- Body of a robot's elbow. It holds the forearm-roll drive and joins it to the elbow drive's output, at right angles.
- Datum: roll axis = z, seam to the forearm at z = 0; elbow axis along x at z = 85.
- Roll drive: goes in from the far end, up to 104 mm across. Its 101 mm flange bears at z = 7, with a 78.88 mm nose reaching forward to z = 3. Eight M3 on a 46 mm radius, 4 mm dowel at 112.5°. Wires pass beside it.
- Elbow output: seam plane at x = 92; spigot 133.95 mm across, from x = 88 to its end at x = 74. Eight radial M5 threads at x = 82.5, from 22.5°; clocking pin 4 mm at x = 85, 45° from +z toward -y; O-ring on a 132.5 mm nose. A 1.5 mm band, 148 mm across, covers the screws; two radial M3 hold it at x = 83, one toward +y and one toward -y.
- Lid: 142 mm across, its rim 2 mm off a plane tilted 21° through z = 150, high toward +x; ribs enter to radius 65.9.
- The forearm's band at the seam is 130 mm across.
- Loads: 163 Nm about x, 50 Nm about z, 100 Nm tilt. IP54.
- 500 a year.

Two crossing barrels with wires running between them make a hollow that no solid core could leave. So this is a sand casting in A356, heat treated to T6, poured round one core and then milled, drilled and painted.

The barrel grows from about 130 mm at the seam to 142 mm at the branch, with 3.5 mm walls, and flows into the branch through a blend. That leaves about 15 mm beside the drive for wires. The front wall is 5 mm thick, and 6 mm where the drive bears.

The socket wall is 5.5 mm, enough to sink M5 countersunk heads 1 mm below the band's seat. At 163 Nm each of the eight screws holds 163 / 0.067 / 8 = 304 N. A 4.05 mm slot takes the pin, and a narrower bore at the socket's floor seals the O-ring, away from the screw holes.

In the slanted mouth a milled land, 133 mm across and 6 mm deep, guides the lid's ribs with 0.6 mm of play.

The model, in build123d:

```python
"""Elbow housing."""

import math
from build123d import *

class Sizes:
    """A named list of sizes; like= takes over those of another list."""

    def __init__(self, like=None, **sizes):
        vars(self).update(vars(like) if like else {}, **sizes)


def polar(radius, angle):
    return radius * math.cos(math.radians(angle)), radius * math.sin(math.radians(angle))


def circle_of(radius, count, start=0):
    return [polar(radius, start + k * 360 / count) for k in range(count)]


RATIO, EFFICIENCY = 100, 0.8
HUB_OVER = 0.04
LEAD_IN = 0.4
CLEARANCE = {2.5: 2.9, 3: 3.4, 4: 4.5, 5: 5.5, 6: 6.6, 8: 9}
SUNK_HEAD = 2.24  # ISO 10642: head across, in diameters
RIBS = 32  # points round a sculpted section
BAND = 1.5
SOCKET_WALL = 5.5
SOCKET_STOP = 3
SOCKET_ROOT = 4
O_RING = Sizes(cord=1.5, deep=1.15, room=2, lip=1.3, stretch=1.02, step=0.7, land=3.2, ramp=4.4)  # squeezed 23%, its groove 77% full
KEY = Sizes(d=4, length=10, proud=4.5, z=-7, slot=4.05, depth=9.5)  # a pin in each spigot runs into a slot in its socket, and clocks the link


def groove(floor, mouth, low, width):
    return Sizes(floor=floor, mouth=mouth, low=low, high=low + width, width=width)


def socket_sizes(radius, width, screw, length, count, rim):
    bore = radius - BAND - SOCKET_WALL
    seal = bore - O_RING.step
    return Sizes(radius=radius, seat=radius - BAND, bore=bore, seal=seal, width=width, screw=screw, length=length, inner=bore - rim,
                 groove=groove(seal - O_RING.deep, seal, O_RING.lip - width, O_RING.room), sunk=SOCKET_WALL + rim - length, screw_z=-width / 2 - 0.5,
                 angles=[(k + 0.5) * 360 / count for k in range(count)], key_angle=360 / count)


ELBOW_SOCKET = socket_sizes(74, 18, 5, 12, 8, 7.5)
WRIST_SOCKET = socket_sizes(65, 16, 4, 10, 12, 6)
BAND_ANGLES = (90, 270)
NOSE_Z, BULKHEAD_Z, PAD_Z = 1, 6, 7  # the housing's front wall, and the face that the drive bears on
CASE_Z = 11
BEARING_Z = 12.5
SEAL_WIDTH = 4
SPLINE_PILOT = 3
SPLINE_SCREWS, CUP_SCREWS = 16, 8
BALL_WIDTH = 7
WASHER_HEIGHT = 2
SPLINE_GRIP = 3.5
CAM_HUB = 4
DOWEL = 4
SNAP_RING = Sizes(thick=1, wall=2, deep=0.5, gap=2)
STANDOFF = 55
SMALL_PLUGS = {"axis": [(-29, 0), (-31, -13), (-33, 12)], "side": [(29, -3), (18, -3), (30, 9)], "motor": (0, -43), "winding": (-14, -44), "brake": (-46, 0),
               "motor encoder": (9, 45), "joint encoder": (-9, 45), "torque": (-17, 0), "cap": (28, 20)}


def drive_sizes(**given):
    """Adds the radii and the stations along the axis that follow from the catalogue parts."""
    s = Sizes(**given)
    s.bolt_r = s.bearing_od / 2 + s.mount_screw + 3
    s.case_r = s.bolt_r + 4.5
    s.bulkhead_r = s.seal_r + 9.5
    s.body_r = s.spline_od / 2 + 3.5
    s.hub_r, s.tube_r = s.boss_d / 2, s.tube / 2
    s.tie_r = s.stator_od / 2 + s.tie_screw / 2 + 3.8
    s.motor_r = s.tie_r + 3.5
    s.seat_r = max(s.plate_r, s.motor_r)
    s.ledge_r = s.stator_od / 2 - s.stator_rim + 1
    s.drum_r = s.journal / 2 + 2 + HUB_OVER if s.hubbed else s.rotor_bore / 2 - 0.015
    s.sensor_z = BEARING_Z + s.bearing_width
    s.cup_z = s.sensor_z + s.sensor
    s.spline_z = s.cup_z + s.cup_depth
    s.plate_z = s.spline_z + s.spline_width
    s.tube_seal_z, s.shaft_seal_z = s.spline_z - CAM_HUB, s.plate_z + 1.5 + SEAL_WIDTH  # their backs; the lips face the gear
    s.carrier_z = s.plate_z + SPLINE_GRIP + s.gear_screw + 0.2
    s.front_ball_z, s.stack_z = s.plate_z + 7, s.plate_z + s.stack_gap
    s.tie_z = s.plate_z - (1 if s.stator_od > s.spline_od else SPLINE_PILOT)
    s.collar_z = s.stack_z + s.stack + 2
    s.rear_ball_z = s.collar_z + 3.5
    s.brake_z = s.rear_ball_z + BALL_WIDTH + WASHER_HEIGHT + 2
    s.board_z = s.brake_z + STANDOFF
    s.ring_r, s.bracket_r = s.brake_r - 8, s.brake_r + 2
    s.posts = [(x, side * y) for x, y in s.posts for side in (1, -1)]
    s.lug_angles = [45 + 90 * k + a for k in range(4) for a in s.lugs]
    s.cup_spots, s.spline_spots = circle_of(s.cup_pcd / 2, CUP_SCREWS, 180 / CUP_SCREWS), circle_of(s.spline_pcd / 2, SPLINE_SCREWS, 180 / SPLINE_SCREWS)
    s.tie_spots = circle_of(s.tie_r, 4, s.tie_angle)
    s.seat_flat = max(s.stator_od / 2, round(s.tie_spots[0][0]) + 0.5) + 3.5
    s.shaft_groove = groove(s.journal / 2 - SNAP_RING.deep, s.journal / 2 + 0.2, s.front_ball_z - SNAP_RING.thick, SNAP_RING.thick)
    s.plate_groove = groove(s.ball_od / 2 + SNAP_RING.deep, s.ball_od / 2, s.front_ball_z + BALL_WIDTH, SNAP_RING.thick)
    s.amps, s.peak_amps = (round(torque / (RATIO * EFFICIENCY) * s.motor_amps / s.motor_torque, 1) for torque in (s.rated, s.peak))
    return s


SMALL = drive_sizes(
    size=20, socket=WRIST_SOCKET, rated=35, peak=50, speed=225, motor_torque=0.5, motor_amps=5.5, phase_leads=1, lead_notch=10, plugs=SMALL_PLUGS,
    bearing_bore=50, bearing_od=80, bearing_width=13, seal_r=30, mount_screw=3, mount_count=8,
    web=6, sensor=7, spoke=4, lug_r=22, lugs=(-15, 15), lug_screw=3, lug_length=25, amplifier_r=36,
    spline_od=70, spline_width=7.5, spline_pcd=62, pitch_d=50.8, cup_depth=21.3, boss_d=32, boss=4.3, cup_bore=16, cup_pcd=24,
    cup_screw=5, cup_length=12, gear_screw=3, spline_length=16,
    stator_od=60, stator_id=43, stator_rim=1.8, slots=18, poles=20, stack=10, stack_gap=19, winding=4.5, rotor_bore=33, hubbed=False,
    journal=25, ball_od=37, washer_strip=0.5, tail=22, shaft_bore=18, tube=15, tube_ball_od=21, bridge=26, tie_screw=3, tie_length=45, tie_angle=45,
    brake_r=30, plate_r=52, posts=[(23, 35), (-24, 41)])
SEAM_SLANT = 21
BLEND = 7
REGISTER = Sizes(proud=1, deep=6)  # a land inside the barrel's mouth for the cap's ribs, cut true to the drive's pilot
ELBOW = Sizes(drive=SMALL, radius=71, wall=3.5, branch_z=85, branch_x=92, socket=ELBOW_SOCKET,
              seam_z=150, top_z=224, top_r=44, top_x=-16, post=25, window=0)


def radial(angle, radius, z):
    """A place on a cylinder, its z pointing outward."""
    return Rot(0, 0, angle) * Pos(radius, 0, z) * Rot(0, 90, 0)


def branch(x, z):
    """A place on a housing's branch, its z pointing out of it."""
    return Location(Plane((x, 0, z), x_dir=(0, 0, 1), z_dir=(1, 0, 0)))


def slanted(z, angle, x=0):
    return Plane(Pos(x, 0, z) * Rot(0, -angle, 0))


def turned(section):
    """The solid that a half section (r, z) sweeps round z."""
    return Solid.revolve(Face(Wire.make_polygon([(-r, 0, z) for r, z in section])), 360, Axis.Z)


def ring(inner, outer, low, high):
    return [(inner, low), (outer, low), (outer, high), (inner, high)]


def holes(kind, d, spots, start, end, blind=False):
    """A pattern of holes along z. kind: drill, tap, ream, or flat for a counterbore."""
    return Sizes(kind=kind, d=d, spots=spots, start=start, end=end, blind=blind)


def bores(patterns):
    return [Solid.make_cylinder(p.d / 2, abs(p.end - p.start), Plane((x, y, min(p.start, p.end)))) for p in patterns for x, y in p.spots]


def radial_bores(d, angles, radius, z, depth, at=Location()):
    return [at * radial(a, radius - depth, z) * Solid.make_cylinder(d / 2, depth + 0.5) for a in angles]


def socket_bores(k, at):
    """Countersunk holes round a socket, the slot for the key pin, and the threads for its seam band."""
    head, shank = SUNK_HEAD * k.screw / 2 + k.sunk, CLEARANCE[k.screw] / 2
    sunk = turned([(0, -SOCKET_WALL - 1), (shank, -SOCKET_WALL - 1), (shank, shank - head), (head + 0.1, 0.1), (0, 0.1)])
    slot = at * Rot(0, 0, k.key_angle) * Pos(k.bore - 1, -KEY.slot / 2, -KEY.depth) * Solid.make_box(SOCKET_WALL + 2, KEY.slot, KEY.depth + 1)
    return [at * radial(a, k.seat, k.screw_z) * sunk for a in k.angles] + [slot] + radial_bores(3, BAND_ANGLES, k.seat, -k.width / 2, SOCKET_WALL + 1, at)


def socket_outside(k, stock=0):
    root = -k.width - SOCKET_ROOT
    return turned([(0, root), (k.seat + stock / 2, root), (k.seat + stock / 2, stock), (0, stock)])


def socket_bore(k):
    """From the floor: the bore that the O-ring seals in, and its ramp."""
    return [(k.seal, -k.width), (k.seal, O_RING.land - k.width), (k.bore, O_RING.ramp - k.width)]


def socket_room(k, stock=0):
    root, stop = -k.width - SOCKET_ROOT - 1, k.bore - SOCKET_STOP
    seat = [(stop, 2 * stock)] if stock else [(stop, -k.width), *socket_bore(k), (k.bore, -LEAD_IN), (k.bore + LEAD_IN, 0), (k.bore + LEAD_IN, 1)]
    return turned([(0, root), (stop, root), *seat, (0, seat[-1][1])])


def loop(points):
    return Wire([Edge.make_spline(list(points), periodic=True, parameters=list(range(len(points) + 1)))])


def skin(*strips):
    """A solid from strips of closed sections: smooth within a strip, creased where two strips meet."""
    faces = [face for strip in strips for face in Shell.make_loft([loop(points) for points in strip]).faces()]
    return Solid(Shell([Face(loop(strips[0][0])), *faces, Face(loop(strips[-1][-1]))])).fix()


def bezier(points, t):
    while len(points) > 1:
        points = [a + (b - a) * t for a, b in zip(points, points[1:])]
    return points[0]


def girth(h, z):
    """The barrel swells from the seam band's radius to its own at the branch."""
    return h.radius - (h.radius - h.drive.socket.radius) * max(0, 1 - z / h.branch_z) ** 2


def barrel(h, start, wall=0):
    r0, r1, end = girth(h, start) - wall, h.radius - wall, h.seam_z + h.radius
    swell = Edge.make_bezier((-r0, 0, start), (-r1, 0, (start + h.branch_z) / 2), (-r1, 0, h.branch_z))
    rest = Wire.make_polygon([(-r1, 0, h.branch_z), (-r1, 0, end), (0, 0, end), (0, 0, start), (-r0, 0, start)], close=False)
    return Solid.revolve(Face(Wire([swell, *rest.edges()])), 360, Axis.Z)


def crotch(h, wall=0):
    """The blend that flows from the round branch into the barrel."""
    radius, mouth = h.socket.radius - wall, h.branch_x - h.socket.width - (SOCKET_ROOT if wall else 0)
    ribs, root = [], []
    for k in range(RIBS):
        c, s = polar(1, 6 + k * 360 / RIBS)
        full = (abs(c) ** 3 + abs(s) ** 3) ** (-1 / 3)
        z = h.branch_z + (radius + BLEND) * c * full
        out = Vector(*polar(1, 80 * s * full))
        start, end = Vector(mouth, radius * s, h.branch_z + radius * c), out * (girth(h, z) - wall - 0.8) + Vector(0, 0, z)
        along = Vector(0, 0, 1) + out * (girth(h, z + 0.5) - girth(h, z - 0.5))
        way, pull = (Vector(-out.Y, out.X) * s + along * c).normalized() - out * 0.14, (end - start).length / 3
        ribs.append([start, start - Vector(pull, 0, 0), end - way * pull, end])
        root.append(Vector(-5, 10 * s, h.branch_z + 10 * c))
    sections = [[bezier(rib, k / 6) for rib in ribs] for k in range(7)]
    return skin(sections, [sections[-1], root])


def housing_outside(h, stock=0):
    with BuildPart() as outside:
        add(barrel(h, NOSE_Z - stock))
        add(crotch(h))
        add(branch(h.branch_x, h.branch_z) * socket_outside(h.socket, stock))
        split(bisect_by=slanted(h.seam_z + stock, SEAM_SLANT), keep=Keep.BOTTOM)
    return outside.part


def register_radius(h):
    return h.radius - h.wall - REGISTER.proud


def register(h, stock=0):
    with BuildPart() as land:
        add(turned(ring(register_radius(h) - stock, h.radius, 0, h.seam_z + h.radius)))
        split(bisect_by=slanted(h.seam_z - REGISTER.deep, SEAM_SLANT))
        split(bisect_by=slanted(h.seam_z + (stock or 1), SEAM_SLANT), keep=Keep.BOTTOM)
    return land.part


def housing_room(h, stock=0):
    s = h.drive
    with BuildPart() as room:
        add(barrel(h, BULKHEAD_Z - 2, h.wall))
        add(crotch(h, h.wall))
        split(bisect_by=Plane.XY.offset(BULKHEAD_Z))
        add([turned(ring(0, s.case_r + 0.5, 0, PAD_Z + stock)), register(h, stock)], mode=Mode.SUBTRACT)
        add(turned(ring(0, s.bulkhead_r - stock, -6, CASE_Z + 2)))
        add(branch(h.branch_x, h.branch_z) * socket_room(h.socket, stock))
    return room.part


def mount_spots(s):
    """Mounting screws, clamp ring screws and the dowel share one circle."""
    step = 180 / s.mount_count
    return circle_of(s.bolt_r, s.mount_count), circle_of(s.bolt_r, 2, step), [polar(s.bolt_r, 90 + step)]


def housing_holes(s):
    screws, _, dowel = mount_spots(s)
    return [holes("drill", CLEARANCE[s.mount_screw], screws, NOSE_Z, PAD_Z), holes("ream", DOWEL + 0.1, dowel, NOSE_Z, PAD_Z)]


h = ELBOW

with BuildPart() as housing:
    add(housing_outside(h))
    add(housing_room(h), mode=Mode.SUBTRACT)
    add(bores(housing_holes(h.drive)) + socket_bores(h.socket, branch(h.branch_x, h.branch_z)), mode=Mode.SUBTRACT)

result = housing.part
```
